Small side fins slide onto two cross pins in a drone's tail boom. Each fin is a pair of thin ABS skins, and its innermost rib must pass the load to the pins.

- Chord positions are behind the fin's leading edge at the root; span is from the boom's axis.
- The skins begin 20 mm out. There the fin is 247 mm long and 22.5 mm thick outside: a symmetric four-digit section of 22 mm, thickened evenly from nothing at the nose to 0.8 mm a side at the tail, with 1.2 mm skins.
- It tapers to 149 mm long and 14.5 mm thick (a 14 mm section, thickened alike) at 320 mm, the trailing edge staying square to the boom.
- The pins are 8 mm thick, 70 and 155 mm back.
- Another rib holds the pins 80 mm out.
- Side air load on the fin is 57 N, centred 158 mm out.
- 160 a year, bonded in for life.

With the second rib about 60 mm further out, this one reacts roughly 57 × 75 / 60 = 71 N. Shared by two pins on 8 × 5 mm each, that is 0.9 MPa, so plastic is enough. I rout it from 5 mm ABS sheet, which bonds to the skins with the same glue. A laser would melt the edge and give off poisonous fumes.

The cut edge is square but the fin tapers. The outline is therefore taken at the rib's outer face, where the fin is smaller, and the rib goes in without forcing the skins open. It leaves 0.1 mm for adhesive.

The rib runs from 10 to 210 mm behind the leading edge. Both ends are cut straight, so it stays out of the sharp tail and the tight nose. The pin holes are 8.2 mm, again with room for glue.

The model, in CadQuery:

```python
"""Side fin root rib.

X runs forward, with the fin's leading edge at X = 390 at the root; Z runs outward from the rib's inner face, which is 20 mm from the boom's axis.
"""

import math
import cadquery as cq

BOND = 0.1
FIN_T = 1.2
STAB_ROWS = [(20, 390, 22), (320, 292, 14)]  # span, leading edge, thickness
STAB_TRAIL = 143
STAB_RIBS = [(20, 5, 180, 380), (80, 5, 180, 360), (315, 5, 170, 288)]
STAB_PIN_X = (235, 320)
STAB_PIN_D = 8


def sin(a):
    return math.sin(math.radians(a))


def cos(a):
    return math.cos(math.radians(a))


def naca(lead, trail, thick, inset=0.0):
    """Points of one side of a four-digit section, nose to tail, so far inside its skin."""
    chord, out = lead - trail, []
    high = lambda u: 5 * thick * (0.2969 * u**0.5 - 0.126 * u - 0.3516 * u**2 + 0.2843 * u**3 - 0.1036 * u**4) + 0.8 * u
    for k in range(15):
        u = (1 - cos(180 * k / 14)) / 2
        slope = math.degrees(math.atan2(high(u + 1e-6) - high(u), 1e-6 * chord)) if k else 90
        out.append((lead - u * chord - inset * sin(slope) * (k < 14), high(u) - inset * cos(slope)))
    return out


def fin_row(rows, z):
    """Leading edge and thickness at a height."""
    (z0, *low), (z1, *high) = next(pair for pair in zip(rows, rows[1:]) if z <= pair[1][0])
    return [a + (b - a) * (z - z0) / (z1 - z0) for a, b in zip(low, high)]


def fin_section(rows, trail, z):
    """The room between both skins at a height."""
    lead, thick = fin_row(rows, z)
    points = naca(lead, trail, thick, FIN_T + BOND)[:13]
    return cq.Workplane("XY").spline([(x, -y) for x, y in points[:0:-1]] + points).close()


def fin_rib(outline, thick, xs, pins):
    band = cq.Workplane("XY").box(xs[1] - xs[0], 1000, thick, centered=(False, True, False)).translate((xs[0], 0, 0))
    holes = cq.Workplane("XY").pushPoints([(x, 0) for x in pins]).circle(STAB_PIN_D / 2 + BOND).extrude(thick)
    return outline.extrude(thick).intersect(band).cut(holes)


z, thick, *xs = STAB_RIBS[0]

result = fin_rib(fin_section(STAB_ROWS, STAB_TRAIL, z + thick), thick, xs, STAB_PIN_X)
```
